Two thin plastic cover halves meet along a curved seam under a robot's elbow. Without help their edges would slide past each other.

- Seam: it lies in the plane y 0. From x 100 to x 375 the covers' lower edge climbs from about z −76 to z 50, in a smooth curve.
- Both covers are 3 mm thick and stop 0.5 mm from the plane. Their inner faces curve away from the seam.
- The part belongs to the left half (y positive) for good. The right half stays screwed to the arm. The left half, with this part on it, must slide into place and come off for service.
- It helps to carry the left half's weight, and any sideways push from a person.
- Inside the covers, keep within 10 mm of their skin.
- 120 a year.

I use a strip that follows the seam for its whole length. It has a bonded side and a lapping side.

The bonded side reaches 20 mm into the left half and copies its inner face, less a thin film for adhesive. That width spreads the load over the thin cover. The lapping side reaches 10 mm under the right half's edge. It is stepped down 1.1 mm from the cover's inner face, so that it slides under the right half and the two edges still line up. That step alone would be too small at the front: there the right half's inner face closes in by about 1.1 mm over the 10 mm of the lap, so the lap's free edge would have no clearance, and a print only 0.3 mm too full would have to be forced. The lap's outer side therefore has a bevel, 0.5 mm deep at the free edge and running out over 5 mm. At the front that leaves 1.1 + 0.5 − 1.1 = 0.5 mm of clearance, or 0.2 mm with such a print. Only the stretch from x 250 forward needs the bevel, but it runs the whole length as one plain edge; 3.4 mm of thickness stays there.

The strip's inner line lies 5 mm from the cover, which leaves 3.9 mm of thickness in the lap.

Its back is curved in two directions and its edge follows the climbing seam, so no standard section would fit. Printing in PA12 gives that shape without a tool, and the nylon tolerates a knock at assembly.

The model, in CadQuery:

```python
"""Elbow strip front."""

import math
import cadquery as cq

FOREARM_Z = 140
WALL = 3  # covers
SEAM = 0.5  # each half stops this far from the parting


class Skin:
    def __init__(self, rows, start, end, plane, carve, net):
        self.rows, self.start, self.end = rows, start, end
        self.plane, self.carve, self.net = plane, carve, net


def smooth(rows):
    """A function of the first column that runs through the rows and never overshoots them."""
    xs = [r[0] for r in rows]
    rates = [[(v - u) / (b[0] - a[0]) for u, v in zip(a[1:], b[1:])] for a, b in zip(rows, rows[1:])]
    slopes = [rates[0], *([2 * p * q / (p + q) if p * q > 0 else 0 for p, q in zip(a, b)] for a, b in zip(rates, rates[1:])), rates[-1]]

    def at(x):
        k = min(max(sum(v <= x for v in xs) - 1, 0), len(xs) - 2)
        h = xs[k + 1] - xs[k]
        t = min(max((x - xs[k]) / h, 0), 1)
        return [(1 + 2 * t) * (1 - t) ** 2 * a + t * (1 - t) ** 2 * h * p + t * t * (3 - 2 * t) * b + t * t * (t - 1) * h * q
                for a, b, p, q in zip(rows[k][1:], rows[k + 1][1:], slopes[k], slopes[k + 1])]
    return at


def lesser(a, b, blend):
    """The lesser of two sizes, with the corner between them rounded."""
    return min(a, b) - max(blend - abs(a - b), 0) ** 3 / (6 * blend ** 2)


def ramp(value, width):
    """0 before an edge and 1 behind it, with a soft step of that width between."""
    t = min(max(value / width + 0.5, 0), 1)
    return t * t * (3 - 2 * t)


def spaced(line, count):
    """So many points at even steps along a line of points."""
    run = [0]
    for a, b in zip(line, line[1:]):
        run.append(run[-1] + math.dist(a, b))
    spots, i = [], 1
    for k in range(count):
        s = run[-1] * k / (count - 1)
        while i < len(run) - 1 and run[i] <= s:
            i += 1
        spots.append(tuple(u + (v - u) * (s - run[i - 1]) / (run[i] - run[i - 1]) for u, v in zip(line[i - 1], line[i])))
    return spots


def faired(line):
    """The line with its tight turns eased; its ends stay."""
    return [line[0], *(tuple((a + 4 * b + c) / 6 for a, b, c in zip(*line[k - 1:k + 2])) for k in range(1, len(line) - 1)), line[-1]]


def section(skin, along):
    """The outline of a skin at one place, from rim to rim, as (along, across, depth)."""
    sizes, reach = smooth(skin.rows), min(20, (along - skin.rows[0][0]) / 2, (skin.rows[-1][0] - along) / 2)
    low, high, depth, n = (sum(v) / 7 for v in zip(*(sizes(along + reach * k / 2) for k in range(-3, 4))))
    into, m, line = 0, 2, []
    for end, way, tip in ((skin.start, 1, skin.rows[0][0]), (skin.end, -1, skin.rows[-1][0])):
        if end and way * (along - tip) < end[0]:
            into, m = 1 - way * (along - tip) / end[0], end[1]
    for k in range(241):
        turn = math.pi * k / 240
        rise = (1 - into ** n) * math.sin(turn) ** 2 if 0 < k < 240 else 0
        wide = math.copysign(max((1 - rise) ** (m / n) - into ** m, 0) ** (1 / m), math.cos(turn))
        line.append((along, (low + high - wide * (high - low)) / 2, depth * rise ** (1 / n)))
    line = spaced(line, 4 * skin.net[1])
    return [(a, b, skin.carve(a, b, d) if d > 0.01 else 0) for a, b, d in line] if skin.carve else line


def skin_net(skin, inset=0):
    """Points on the skin, or on the face that lies inset under it. The rims flare a little, for draft."""
    first, last = skin.rows[0][0], skin.rows[-1][0]
    a, b = first + (skin.start[0] if skin.start else 0), last - (skin.end[0] if skin.end else 0)
    tip = lambda end: [end[0] * math.cos(math.radians(t)) ** (2 / end[1]) for t in range(4, 89, 2)] if end else []
    places = [*(a - s for s in tip(skin.start)), *(a + (b - a) * k / 200 for k in range(201)), *(b + s for s in tip(skin.end)[::-1])]
    fine = [spaced(section(skin, x), skin.net[1]) for x in places]
    net = [faired(spaced(row, skin.net[1])) for row in zip(*(faired(spaced(column, skin.net[0])) for column in zip(*fine)))]
    out = []
    for i, row in enumerate(net):
        out.append([])
        for j, point in enumerate(row):
            u = cq.Vector(net[min(i + 1, len(net) - 1)][j]) - cq.Vector(net[max(i - 1, 0)][j])
            v = cq.Vector(row[min(j + 1, len(row) - 1)]) - cq.Vector(row[max(j - 1, 0)])
            moved = cq.Vector(point) + u.cross(v).normalized() * (1.2 * max(1 - point[2] / 40, 0) ** 2 - inset)
            out[i].append((moved.x, moved.y, moved.z if 0 < j < len(row) - 1 else -0.3 * bool(inset)))
    for k, end, place in ((0, skin.start, first - 0.3 * bool(inset)), (-1, skin.end, last + 0.3 * bool(inset))):
        place = sum(p[0] for p in out[k]) / len(out[k]) if end else place
        out[k] = [(place, *p[1:]) for p in out[k]]
    if not skin.end:  # one more section close to the blunt start keeps it fair
        out[1:1] = [[tuple(0.9 * u + 0.1 * v for u, v in zip(a, b)) for a, b in zip(*out[:2])]]
    return out


def skin_body(skin, inset=0):
    """The solid between a net of points and the planes of its rim and its ends."""
    rows = [[skin.plane.toWorldCoords((a, b, -d)) for a, b, d in row] for row in skin_net(skin, inset)]
    curves = [cq.Edge.makeSpline(row, parameters=list(range(len(row)))) for row in rows]
    body = cq.Solid.makeLoft([cq.Wire.assembleEdges([curve, cq.Edge.makeLine(row[-1], row[0])]) for curve, row in zip(curves, rows)])
    ends = [f for f in body.Faces() if f.geomType() == "PLANE"]
    rim, outside = sorted((f for f in body.Faces() if f.geomType() == "BSPLINE"), key=lambda f: f.Center().y)
    return cq.Solid.makeSolid(cq.Shell.makeShell([outside, cq.Face.makeFromWires(rim.outerWire()), *ends]))


ELBOW_STEPS = ((97, -258, 0.33), (47, -222, 0.38))  # height of each step on the left side, where it turns down at the back, and its slope there


def elbow_steps(x, z, depth):
    fade = ramp(120 - x, 170) * ramp(depth - 55, 90)
    for top, back, slope in ELBOW_STEPS:
        depth -= 5.5 * fade * ramp(-lesser(top - z, 0.9 * (x - back - slope * (z - top)), 50), 14)
    return depth


ROLL_SEAM, ROLL_R = 385, 90  # where the forearm's cover meets the elbow's, and their radius there
ELBOW_ROWS = (  # x, bottom, top, left depth and fullness, right depth and fullness
    (-336, -24, 50, 104, 3.6, 34, 2), (-290, -50, 116, 122, 3.4, 72, 2.1), (-245, -72, 182, 140, 3.3, 104, 2.4), (-200, -90, 234, 154, 3.2, 126, 2.8),
    (-70, -104, 242, 168, 3, 138, 3.4), (40, -97, 243, 160, 2.8, 138, 3.4), (110, -72, 242, 144, 2.65, 134, 3.3), (190, -22, 239, 122, 2.45, 122, 3),
    (285, 32, 234, 100, 2.2, 101, 2.3), (ROLL_SEAM - 1, FOREARM_Z - ROLL_R, FOREARM_Z + ROLL_R, ROLL_R, 2, ROLL_R, 2))
ELBOW_LEFT = Skin(tuple(r[:5] for r in ELBOW_ROWS), (26, 2.2), None, cq.Plane.named("XZ", (0, SEAM, 0)), elbow_steps, (100, 76))
BOND = 0.04
STRIP_BOND, STRIP_LAP, STRIP_STEP, STRIP_THICK = 20, 10, 1.1, 5  # width in the left half and in the right, the step between them, and thickness
LAP_BEVEL = (0.5, 5)  # depth at the lap's free edge, and the width over which it runs out; the right half closes in there
ELBOW_STRIPS = {"front": (100, 375)}


def seam_strip(skin, start, end):
    """A strip along the bottom rim of a skin."""
    spots = [cq.Vector(*row[0][:2]) for row in skin_net(skin, WALL) if start < row[0][0] < end]
    normals = [cq.Vector(0, 0, 1).cross(b - a).normalized() for a, b in zip(spots[:1] + spots, spots[1:] + spots[-1:])]

    def band(outer):
        a, b = ([spot + normal * inset for spot, normal in zip(spots, normals)] for inset in (outer, STRIP_THICK))
        return (
            cq.Workplane(skin.plane)
            .spline(a)
            .lineTo(b[-1].x, b[-1].y)
            .spline(b[-2::-1], includeCurrent=True)
            .close()
        )

    depth, width = LAP_BEVEL
    lap = (
        band(STRIP_STEP)
        .extrude(STRIP_LAP + 2 * SEAM)
        .faces("<Y").edges("%BSPLINE").edges("<Z")  # the one next to the cover
        .chamfer(width, depth)
    )
    return (
        band(-2)
        .extrude(-(STRIP_BOND + 1))
        .translate((0, -1, 0))
        .intersect(cq.Workplane(obj=skin_body(skin, WALL + 1.5 * BOND)))
        .union(lap)
    )


result = seam_strip(ELBOW_LEFT, *ELBOW_STRIPS["front"])
```
